- Closes a robot's hull from above, against dripping water, and carries a mast base and a stack of boxes. 20 a year.
- Datum: hull centre; x to the rear, y across. Hull top: x ±209, y ±130, with a gasket.
- Hull threads, M4: x ±34, ±102, ±170 at y ±124; (±193, ±100). Rear bracket, M4: (295, ±60).
- Mast base, M5 from below: (−128 ±44.5, ±77.1). Chopper housing, M5 from below: (−16, ±97).
- Boxes' rubber mounts, M5 studs: (35, ±112), and (295, ±112), where the bracket below has the threads.
- Cable seals: 40 mm at (−56, −50), 24 mm at (−9.5, 0). Power socket, M24, at (36, 0).
- Load: boxes of about 10 kg and 10 kg of payload on the four mounts, with shocks from rough ground.

Everything on top bolts to one level face, and the gasket below wants a flat one. So the deck is a plain 3 mm sheet of 6061 without bends, laser-cut with all its holes; the edges of both faces are then broken on the mill, but not round the 6.4 mm holes, as the press nuts clinch in the metal there. It weighs about 1.1 kg.

The sheet runs from x −209 to 310, past the hull's rear edge, so that the rear mounts at x 295 stand over the bracket. Their studs pass through 5.5 mm holes into the bracket's threads and tie the two together. The front mounts have no metal below them, so their holes are 6.4 mm for M5 press nuts.

Hull screws sit 68 mm apart along each side, which spreads the squeeze on the gasket. Across each end they stand 200 mm apart. At the front the mast base stiffens the sheet between them; at the rear the bare sheet hardly squeezes the gasket there, and it is the overhang of 101 mm that keeps dripping water off the joint. The mast base and the chopper housing get 5.5 mm clearance holes, as their screws come up from inside. The power socket's hole has 0.3 mm of play.

The model, in build123d:

```python
"""Deck."""

import math
from build123d import *

MAST_X = -128
CLEAR = {3: 3.4, 4: 4.5, 5: 5.5, 6: 6.6, 8: 9}
CLINCH = {3: (4.2, 6.3, 1.5), 4: (5.4, 7.9, 2), 5: (6.4, 8.7, 2)}  # press nuts: hole, body, height


def ring_of(radius, count, start=0, centre=(0, 0)):
    turns = [math.radians(start + 360 * k / count) for k in range(count)]
    return [(centre[0] + radius * math.cos(t), centre[1] + radius * math.sin(t)) for t in turns]


def grid(xs, ys):
    return [(x, y) for x in xs for y in ys]


def both(size, about=0):
    return (about - size, about + size)


HULL_X = 236
HULL_V = 130
HULL_SLOPE = 27
SIDE_T = 12
EDGE_V = HULL_V - SIDE_T / 2
DECK_T = 3
DECK_X = HULL_X - HULL_SLOPE
DECK_SCREWS_X, LIP_SCREWS = (-170, -102, -34, 34, 102, 170), grid(both(193), both(100))
DECK_END = 310
TAIL_TIES = grid([295], both(60))
TURRET_BACK = 100
TURRET_SCREWS = [p for start in (60, 120) for p in ring_of(89, 2, start)]
DECK_HOLE, DECK_HOLE_D = (MAST_X + 72, -50), 40  # cable seal under the mast base
DOCK_HOLE = (-9.5, 0)
DOCK_HOLE_D = 24
POWER_AT = (36, 0)
POWER_D = 24
DOCK_X = MAST_X + TURRET_BACK
DOCK_SCREWS = grid([DOCK_X + 12], both(97))
BOX_X = 165
MOUNTS = grid(both(130), both(112))


def level(z, up=1):
    """The plane at z with the piece's own x and y; up=-1 looks at it from below, so that y changes sign."""
    return Plane((0, 0, z), (1, 0, 0), (0, 0, up))


def holes(face, points, d, depth):
    with Locations(face):
        with Locations(*points):
            Cylinder(d / 2, depth, align=(Align.CENTER, Align.CENTER, Align.MAX), mode=Mode.SUBTRACT)


DECK_SCREWS = grid(DECK_SCREWS_X, both(EDGE_V)) + LIP_SCREWS
FRONT_MOUNTS, REAR_MOUNTS = ([(BOX_X + x, y) for x, y in MOUNTS if x * s > 0] for s in (-1, 1))

with BuildPart() as p:
    with BuildSketch():
        with Locations((-DECK_X, 0)):
            RectangleRounded(DECK_X + DECK_END, 2 * HULL_V, 3, align=(Align.MIN, Align.CENTER))
    extrude(amount=DECK_T)
    holes(level(DECK_T), [DECK_HOLE], DECK_HOLE_D, DECK_T)
    holes(level(DECK_T), [DOCK_HOLE], DOCK_HOLE_D, DECK_T)
    holes(level(DECK_T), [POWER_AT], POWER_D + 0.3, DECK_T)
    holes(level(DECK_T), DECK_SCREWS + TAIL_TIES, CLEAR[4], DECK_T)
    holes(level(DECK_T), [(MAST_X + x, y) for x, y in TURRET_SCREWS] + DOCK_SCREWS + REAR_MOUNTS, CLEAR[5], DECK_T)
    holes(level(DECK_T), FRONT_MOUNTS, CLINCH[5][0], DECK_T)

result = p.part
```
